- Hinge pin at either end of the push rod that works a walking robot's knee. 400 a year.
- The rod's eye holds a full-complement needle bearing for a 16 mm shaft, 12 mm wide. The needles run straight on the pin.
- The eye lies in a 13 mm slot between two aluminium cheeks. The inner cheek has a seat 9 mm deep that ends in a shoulder; the outer cheek is 7 mm thick and open. Both are bored to 15.97 mm.
- A screw beside the pin, 12.5 mm from its axis, has a 14 mm washer that overlaps the pin's end. The end must therefore lie flush with the outer cheek.
- Load: up to 16 kN across the pin, either way, at the ends of the knee's travel. The rod swings through 130°.
- The pin has to come out again from the open side when the bearing is changed.

Needles without an inner ring make the pin a bearing race, which settles the material: 100Cr6, turned, hardened and ground to 16 mm.

Its length is the sum of what it crosses, 9 + 13 + 7 = 29 mm, so it meets the shoulder and ends flush under the keeper's washer. The bores are 0.03 mm smaller than the pin. That press keeps it from turning, and the needles do all the moving.

Both cheeks carry it. In double shear 16 kN gives 8,000 / 181 = 44 MPa where the puller's hole thins the pin. Taken between the cheeks' middles, bending comes to about 60 N m, or 150 MPa, which is little for hardened steel.

The leading end has a longer chamfer, 1 mm along the pin, to find the second bore after crossing the slot. The other end has an M6 thread, 6 mm deep, for a puller: once pressed home, the pin offers nothing else to grip.

The model, in CadQuery:

```python
"""Crank pin. The thread in its end takes a puller."""

import cadquery as cq

PITCH = {2: 0.4, 3: 0.5, 4: 0.7, 5: 0.8, 6: 1.0, 8: 1.25}
LEAD_IN = 0.5
CRANK_PIN = 16
ROD_THICK = 12
PULLER = (6, 6)
CLEVIS_SLOT = ROD_THICK + 1
CLEVIS_CHEEK = 7
PIN_DEPTH = 9
CRANK_PIN_LENGTH = PIN_DEPTH + CLEVIS_SLOT + CLEVIS_CHEEK


def tapped(body, size, depth):
    pitch = PITCH[size]
    return (
        body.faces(">Z")
        .workplane(origin=(0, 0, 0))
        .cboreHole(size - pitch, size, depth, depth + 2.5 * pitch)
    )


def crank_pin_profile(stock=0):
    r = CRANK_PIN / 2 + stock
    return [(0, -CRANK_PIN_LENGTH), (r - LEAD_IN, -CRANK_PIN_LENGTH), (r, 1 - CRANK_PIN_LENGTH), (r, -LEAD_IN), (r - LEAD_IN, 0), (0, 0)]


pin = cq.Workplane("XZ").polyline(crank_pin_profile()).close().revolve(360, (0, 0), (0, 1))
pin = tapped(pin, *PULLER)

result = pin
```
